Main shell of a sewer camera head, sealed to IP67, 60 a year. Datum: axis at the rear face; angles from the left, over the top.

Both end pieces, a cover behind and a lamp housing in front, are 94 mm round, cut flat 31 mm below, and stand 92 mm apart. Each enters with a lip, 1.5 mm high: 77.4 mm round, flat 27.4 mm below, corners 7.4 mm. The rear lip is also flat at 32.9 mm, facing 24 degrees right of the top. An O-ring groove, 2 mm wide, runs round each lip. M2.5 screws on an 87 mm circle: rear 0, 60, 120, 180 degrees and (±34, -27); front -24, 18, 60, 120, 162, 204.

Controls face 24 degrees right: three M10 x 0.75 buttons, 9.3 mm over a flat on the left, at 19.8 mm, 16.3 apart; an 11.6 x 22.6 mm window, with a gap of 0.5 mm all round, over three lamps at 46; an indicator at 57, 4.5 mm right of the middle. Each lamp has a 2.8 mm light pipe.

Landing: 300 N upward, 112 mm ahead.

Room inside, thick ends for screws and a flat panel for buttons all have to come out of one round shell. I turn it from thick 6061 tube, hollow it from both ends, mill the controls and anodise it black.

Each end keeps a flange 9 mm deep, enough for blind M2.5 threads of 6.2 mm. The mouths are 77.6 mm round and leave 0.1 mm round the lips. They pass inside the screws, so each O-ring has a plain face to press on. Behind the flanges the shell is undercut to a 3 mm wall, which makes it lighter; the boards have to pass the rear mouth anyway.

Under the controls the inside is cut flat. The buttons sit in a slot across the barrel, its floor 37 mm from the axis and its underside at 33, so they clamp a 4 mm panel. Further forward the inner deck rises to 38.9 mm. Window and indicator lie in shallow pockets. Each lamp shines through a light pipe glued into its own small hole, which seals it, so neither pane closes an opening.

CAD program (CadQuery, mm):

```python
"""Head barrel.

Z is its axis and points forward from the rear face, X points left and Y up. The constants give places along it from 215 mm behind that face.
"""

import math
import cadquery as cq


def bolt_circle(d, angles):
    return [(d / 2 * math.cos(math.radians(a)), d / 2 * math.sin(math.radians(a))) for a in angles]


PITCH = {2: 0.4, 2.5: 0.45, 3: 0.5, 4: 0.7, 5: 0.8}
EDGE = 0.3
SLIP = 0.1
SMALL_THREAD = 6.2
TAPE_T = 1
LENS = (3.6, 9.6, 1.3)
GLUE = 0.1
PIPE_D = 2.8
PIPE_HEAD = (3.3, 0.5)
GAUGE_PITCH = 6  # of the three lamps behind the window
BUTTON_M = 10
BUTTON_FLAT = 9.3
KEEL = 31  # flat under the head, from the axis
HEAD_D = 94
BARREL_X = 215
HOUSING_X = 307
HEAD_WALL, HEAD_ROOM_R, END_FLANGE = 3, 13, 9  # the barrel is hollowed out behind two flanges, which take the screws
MOUTH_D, MOUTH_FLOOR, MOUTH_R = 77.6, 27.5, 7.5  # the mouths pass inside the screws, so that an O-ring has no reverse bend
REAR_SCREWS = bolt_circle(87, (180, 120, 60, 0)) + [(s * 34, -27) for s in (-1, 1)]
FRONT_SCREWS = bolt_circle(87, (204, 162, 120, 60, 18, -24))
PANEL_ROLL = 24  # the controls face up and to the right
SLOT_X, SLOT_FLOOR, SLOT_CHAMFERS = (225.5, 243.5), 37, (3, 4.5)
HEAD_KEYS_X, HEAD_KEYS_PITCH, HEAD_KEYS = 234.8, 16.3, {"Record": 1, "Lamp": 0, "Head power": -1}
HEAD_WINDOW_X, HEAD_WINDOW, WINDOW_FLOOR = 261, (12.6, 23.6, 3), 43.5
HEAD_LENS_AT, LENS_FLOOR = (272, -4.5), 44
HEAD_PIPES = [*[(HEAD_WINDOW_X, k * GAUGE_PITCH) for k in (-1, 0, 1)], HEAD_LENS_AT]
LOW_DECK, LOW_DECK_END, HIGH_DECK = 33, 249, 38.9  # inside the barrel, from the axis


def core_depth(size, thread):
    """How deep the tap drill goes under a thread of that depth."""
    return round(thread + 1.5 * PITCH[size] + 0.05, 1)


def tapped_holes(points, start, way, size, thread):
    """Blind coarse threads from the height start, up (way 1) or down (way -1)."""
    places = cq.Workplane("XY", origin=(0, 0, start)).pushPoints(points)
    threads = places.circle(size / 2).extrude(way * thread)
    cores = places.circle((size - PITCH[size]) / 2).extrude(way * core_depth(size, thread))
    return threads.union(cores)


def pane(size):
    """A window's outline."""
    return cq.Sketch().rect(size[0], size[1]).vertices().fillet(size[2])


def head_hollow(d, floor, radius, deck=None):
    """Round above and flat below, with corners of that radius; deck cuts it flat under the controls."""
    r = d / 2 - radius

    def at(angle):
        return r * math.cos(math.radians(angle)), r * math.sin(math.radians(angle))

    dip = math.degrees(math.asin((floor - radius) / r))
    outline = cq.Workplane("XY").moveTo(*at(-dip))
    if deck:
        half = math.degrees(math.acos((deck - radius) / r))
        right, left = 90 + PANEL_ROLL - half, 90 + PANEL_ROLL + half
        outline = (
            outline.threePointArc(at((right - dip) / 2), at(right))
            .lineTo(*at(left))
            .threePointArc(at((left + 180 + dip) / 2), at(180 + dip))
        )
    else:
        outline = outline.threePointArc(at(90), at(180 + dip))
    return outline.close().offset2D(radius, "arc")


def head_room(deck):
    return head_hollow(HEAD_D - 2 * HEAD_WALL, KEEL - HEAD_WALL, HEAD_ROOM_R, deck)


def rear_mouth():
    """The barrel's opening toward the cover."""
    return head_hollow(MOUTH_D, MOUTH_FLOOR, MOUTH_R, LOW_DECK)


def front_mouth():
    """The same toward the lamp housing."""
    return head_hollow(MOUTH_D, MOUTH_FLOOR, MOUTH_R)


def deck_plane(height):
    """In the barrel: the plane of the controls at that height over the axis, x along the barrel."""
    roll = math.radians(PANEL_ROLL)
    normal = cq.Vector(-math.sin(roll), math.cos(roll), 0)
    return cq.Plane(origin=normal * height, xDir=(0, 0, 1), normal=normal)


def barrel_rooms():
    """Each room's outline, and the places along the barrel between which it lies."""
    length, step = HOUSING_X - BARREL_X, LOW_DECK_END - BARREL_X
    return {"rear mouth": (rear_mouth(), 0, END_FLANGE), "room under the buttons": (head_room(LOW_DECK), END_FLANGE, step),
            "room under the window": (head_room(HIGH_DECK), step, length - END_FLANGE), "front mouth": (front_mouth(), length - END_FLANGE, length)}


length, top = HOUSING_X - BARREL_X, HEAD_D / 2
rear, front = (x - BARREL_X for x in SLOT_X)

barrel = cq.Workplane("XY").circle(top).extrude(length).edges("%CIRCLE").chamfer(EDGE)
barrel = barrel.cut(
    cq.Workplane("XY").box(2 * HEAD_D, top, length, centered=(True, False, False)).translate((0, -KEEL - top, 0))
)
for outline, start, end in barrel_rooms().values():
    barrel = barrel.cut(outline.extrude(end - start).translate((0, 0, start)))

# the slot in which the buttons lie
a, b = SLOT_CHAMFERS
slot = (
    cq.Workplane(cq.Plane(origin=(0, 0, 0), xDir=(0, 0, 1), normal=deck_plane(0).yDir * -1))
    .polyline([(rear, SLOT_FLOOR), (front, SLOT_FLOOR), (front, top - b), (front + b + 1, top + 1), (rear - a - 1, top + 1), (rear, top - a)])
    .close()
    .extrude(top, both=True)
)
barrel = barrel.cut(slot)

window = (
    cq.Workplane(deck_plane(WINDOW_FLOOR - TAPE_T))
    .center(HEAD_WINDOW_X - BARREL_X, 0)
    .placeSketch(pane(HEAD_WINDOW))
    .extrude(top)
)
lens = (
    cq.Workplane(deck_plane(LENS_FLOOR - PIPE_HEAD[1]))
    .center(HEAD_LENS_AT[0] - BARREL_X, HEAD_LENS_AT[1])
    .placeSketch(pane(LENS))
    .extrude(top)
)
barrel = barrel.cut(window).cut(lens)

# for buttons and light pipes
button_r = (BUTTON_M + SLIP) / 2
flat = BUTTON_FLAT - (BUTTON_M - SLIP) / 2
half_flat = math.sqrt(button_r**2 - flat**2)
for k in HEAD_KEYS.values():
    button = (
        cq.Workplane(deck_plane(0))
        .center(HEAD_KEYS_X - BARREL_X, k * HEAD_KEYS_PITCH)
        .moveTo(-half_flat, flat)
        .threePointArc((0, -button_r), (half_flat, flat))
        .close()
        .extrude(top)
    )
    barrel = barrel.cut(button)
pipes = (
    cq.Workplane(deck_plane(0))
    .pushPoints([(x - BARREL_X, y) for x, y in HEAD_PIPES])
    .circle((PIPE_D + GLUE) / 2)
    .extrude(top)
)
barrel = barrel.cut(pipes)

barrel = barrel.cut(tapped_holes(REAR_SCREWS, 0, 1, 2.5, SMALL_THREAD))
barrel = barrel.cut(tapped_holes(FRONT_SCREWS, length, -1, 2.5, SMALL_THREAD))

result = barrel
```
